Please draw the sheet for a servo motor's stator. One stack takes 109 sheets, so we need 65,400 a year. Everything is measured from the motor's axis. Inside turns a ten-pole rotor, 43 mm across, at up to 4,390 rpm, so the field alternates at 366 Hz. Outside is an aluminium housing bored 76 mm, which must grip the stack and carry its heat away. That grip loses about 0.06 mm when the motor is hot, and peak torque is 5.1 N m, so a 3 mm dowel stands in from the housing on one side, with its tip 36.8 mm from the axis. There are twelve coils, one to a tooth, each of 54 turns of 0.6 mm wire. They are wound in place by a needle that needs a 2.4 mm lane from the bore.

Twelve slots give each coil its own tooth, and their 2.4 mm mouths are the needle's lane. The bore is 44 mm, half a millimetre clear of the rotor all round.

Teeth are 6 mm wide. A tooth's flux splits both ways behind it, so 3 mm of yoke would match it; the narrowest place, behind the middle of each slot, has 2.85 mm and runs about 5% denser. The 3.1 mm notch for the dowel is cut 1.25 mm deep behind a tooth, where the tooth's own root adds iron.

The outside is 76.1 mm, a 0.1 mm shrink fit of which about 0.04 is left when hot; the notch covers the rest.

At 366 Hz thick sheet would run hot, so I take M270-35A, 0.35 mm thick and sold with an insulating film. This quantity justifies a die. Slots and notch are punched first, bore and outline together at the last station, so that they run true to each other.

The model, in CadQuery:

```python
"""Lamination."""

import math
import cadquery as cq

SHRINK = 0.1  # steel in aluminium: goes in with the housing at 150 C; heat eases the fit, so a dowel also keys the stack
STATOR_D = 76
STATOR_BORE = 44
SLOTS = 12
LAMINATION_T = 0.35
TOOTH_W, SHOE_R, YOKE_R, SLOT_MOUTH = 6, 23.5, 34, 2.4
LAMINATION_D = STATOR_D + SHRINK
STACK_NOTCH_W = 3.1
STACK_NOTCH_DEPTH = 1.2
STACK_NOTCH_R = 0.3


def slot_wall(inset=0):
    """The corners of the stator slot on +x, from one tooth's shoe round to the next one's, moved in by inset."""
    half_pitch = math.pi / SLOTS
    cos, sin = math.cos(half_pitch), math.sin(half_pitch)
    shoe, yoke, flank = SHOE_R + inset, YOKE_R - inset, TOOTH_W / 2 + inset
    on_tooth = [(shoe, (shoe * sin - SLOT_MOUTH / 2) / cos), (shoe, flank), (yoke, flank)]
    side = [(u * cos + v * sin, v * cos - u * sin) for u, v in on_tooth]
    return [*side, (yoke / cos, 0), *[(x, -y) for x, y in side[::-1]]]


def slot_outline(inset=0):
    return [(STATOR_BORE / 2 - 1, -SLOT_MOUTH / 2), *slot_wall(inset), (STATOR_BORE / 2 - 1, SLOT_MOUTH / 2)]


slot = cq.Workplane("XY").polyline(slot_outline()).close().extrude(LAMINATION_T)

notch = (
    cq.Workplane("XY")
    .box(2 * STACK_NOTCH_DEPTH, STACK_NOTCH_W, LAMINATION_T, centered=(True, True, False))
    .edges("|Z")
    .fillet(STACK_NOTCH_R)
    .translate((-STATOR_D / 2, 0, 0))
)

lamination = (
    cq.Workplane("XY")
    .circle(LAMINATION_D / 2)
    .circle(STATOR_BORE / 2)
    .extrude(LAMINATION_T)
    .polarArray(0, 180 / SLOTS, 360, SLOTS)
    .cutEach(lambda loc: slot.val().moved(loc))
    .cut(notch)
)

result = lamination
```
